A servo drives a hinge on one side only. On the other side this pin carries the swinging cheek's bearing on the servo's back. Five such hinges are in one robot: shoulders, elbows and neck. Datum: the servo's back face, z outward.

- Servo: an 8.05 mm recess, 2 mm deep, with an M3 thread 6 mm deep in its floor.
- Bearing: 8 × 16 × 5 mm, from z = 3 to 8; its inner ring is 10.6 mm outside and mustn't slide off.
- The servo's case may not be pressed or hammered on.
- Radial load: 440 N with the shoulder's drive stalled.
- Covers leave 12 mm beyond the back face.
- Fitted and removed by hand, 500 a year.

No press may bear on the servo, so the pin is 7.98 mm, a sliding fit in an 8 mm bearing. It drops into the recess, which centres it, and one countersunk M3 screw through its middle clamps it there.

The load acts 5.5 mm from the servo's back. A 7.98 mm pin with a 3.4 mm bore has a section modulus of 48 mm³, so 440 × 5.5 / 48 = 50 MPa, which stainless 303 takes easily. That steel turns well and stays clean without plating, which would upset the fit.

The head is 10.4 mm wide and 1.5 mm high. It holds the bearing's inner ring at z = 8 and doesn't touch the outer one. With the screw sunk in the head, the whole ends at z = 9.5, inside the covers. A 16 mm screw then has 4.5 mm of thread in the servo.

CAD program (build123d, mm):

```python
"""Idler pin."""

from build123d import *

WELL_DEPTH = 2
BEARINGS = {"6805": (25, 37, 7, 28.8), "6802": (15, 24, 5, 17.9), "688": (8, 16, 5, 10.6)}  # bore, outside, width, inner ring
SLIP = 0.02  # what a pin that is pushed in by hand is smaller than its bearing's bore
IDLER_L = 8
PIVOT_D = BEARINGS["688"][0]


def stepped(rows, lead=0.4, inside=False):
    """The line (radius, z) of a shaft or bore from rows (diameter, from, to), with a lead-in at each corner that stands out."""
    line, way = [], -1 if inside else 1
    for k, (d, a, b) in enumerate(rows):
        free = [not 0 <= n < len(rows) or way * (d - rows[n][0]) > 2 * lead for n in (k - 1, k + 1)]
        line += [(d / 2 - way * lead, a), (d / 2, a + lead)] if free[0] else [(d / 2, a)]
        line += [(d / 2, b - lead), (d / 2 - way * lead, b)] if free[1] else [(d / 2, b)]
    return line


def spin(outer, inner=None, mode=Mode.ADD):
    """Revolves an outer line, and a bore's if there is one, about z into the part that is being built."""
    with BuildSketch(Plane.XZ) as half:
        Polygon(*outer, *(inner or [(0, outer[0][1]), (0, outer[-1][1])])[::-1], align=None)
    revolve(half.sketch, Axis.Z, mode=mode)


IDLER_LINES = (stepped([(PIVOT_D - SLIP, -WELL_DEPTH, IDLER_L), (10.4, IDLER_L, IDLER_L + 1.5)], 0.3), [(1.7, -WELL_DEPTH), (1.7, IDLER_L - 0.2), (3.4, IDLER_L + 1.5)])

with BuildPart() as pin:
    spin(*IDLER_LINES)

result = pin.part
```
